Background: each side of a delivery robot has a rocking link with a driven wheel. An arm on top of it holds a swivel caster ahead of the wheel and meets two rubber stops. Design the arm, usable on both sides.

Origin above the axle on the link's middle line; X forward, Y outboard, mm.

- The link is 30 wide and ends at x 115, with M8 threads at x 36 and 82.
- Caster plate 60 square, four M5 holes on a 46 square, centred at (186, -12), against the arm's underside.
- Rubber stops, 25 across, at (-42.7, 0) and (183.4, 58), meet the underside at 6 degrees of swing.
- The caster pushes up with 140 N at x 164, or 100 N at x 208 in reverse; three times that on sills.
- Motor leads pass over the edges.
- 4,000 a year.

All contacts lie on one flat underside, so the arm is a flat blank: 10 mm aluminium 6061-T6, laser-cut. Turned over, it serves the other side.

A 32 mm strip runs from the rear stop's middle to the caster. There it widens to a 62 mm square pad, 12 mm inboard. An ear reaches 62 mm outboard, far enough to cover more than half of the front stop.

The caster lifts the arm away from the link, so the weakest section is at the front M8 screw. In reverse the moment is 100 x 126 = 12.6 N m. A strip of 32 less a 9 mm hole, 10 thick, has a modulus of 383 mm³: 33 MPa, and about 100 on a sill, well inside this alloy's yield.

Ten millimetres also give the caster's M5 screws a full thread, so no nuts are needed on top. The corners are rounded to 5 mm, and tumbling takes the sharpness off the edges for the leads.

The model, in CadQuery:

```python
"""Rocker arm."""

import math
import cadquery as cq

CHASSIS_T, ARM_T = 6, 10
CLEAR = {2: 2.4, 3: 3.4, 4: 4.5, 5: 5.5, 6: 6.6, 8: 9}  # ISO 273 clearance holes
CHASSIS_Z = 68
CHASSIS_TOP = CHASSIS_Z + CHASSIS_T
CASTER_H = 109
CASTER_PLATE = 60
CASTER_HOLES = 46
FRONT_CASTER = (186, 118)
PIVOT_X, PIVOT_Z, ROCK = 100, 94, 6
CARRIER_Y = 130
ARM_W, ARM_SCREW_X, ARM_EAR = 32, (36, 82), (46, 62)
BUFFER_H = 10
HEX_PILLARS = {"Buffer pillar": (6, 10, 10, 6)}


def in_line(xs):
    return [(x, 0) for x in xs]


def stop_reach(pillar):
    """How far along an arm, from the pivot, it comes down on a buffer on such a pillar at the end of its swing."""
    top, swing = CHASSIS_TOP + HEX_PILLARS[pillar][2] + BUFFER_H, math.radians(ROCK)
    return round(((CASTER_H - PIVOT_Z) * math.cos(swing) + PIVOT_Z - top) / math.sin(swing), 1)


ARM_TAIL = PIVOT_X - stop_reach("Buffer pillar")
ARM_PAD = (FRONT_CASTER[0], FRONT_CASTER[1] - CARRIER_Y)
TAPPED = {"Rocker arm": 5}

pad_width = CASTER_PLATE + 2
pad = cq.Workplane(origin=(*ARM_PAD, 0)).box(pad_width, pad_width, ARM_T, centered=(True, True, False))
# reaches over the front buffer
ear = cq.Workplane(origin=(ARM_PAD[0] - pad_width / 2, 0, 0)).box(*ARM_EAR, ARM_T, centered=False)

arm = (
    cq.Workplane(origin=(ARM_TAIL, 0, 0))
    .box(ARM_PAD[0] - ARM_TAIL, ARM_W, ARM_T, centered=(False, True, False))
    .union(pad)
    .union(ear)
    .edges("|Z")
    .fillet(5)
    .faces(">Z")
    .workplane(origin=(0, 0, ARM_T))
    .pushPoints(in_line(ARM_SCREW_X))
    .hole(CLEAR[8])
    .faces(">Z")
    .workplane(origin=(*ARM_PAD, ARM_T))
    .rect(CASTER_HOLES, CASTER_HOLES, forConstruction=True)
    .vertices()
    .hole(TAPPED["Rocker arm"])
)

result = arm
```
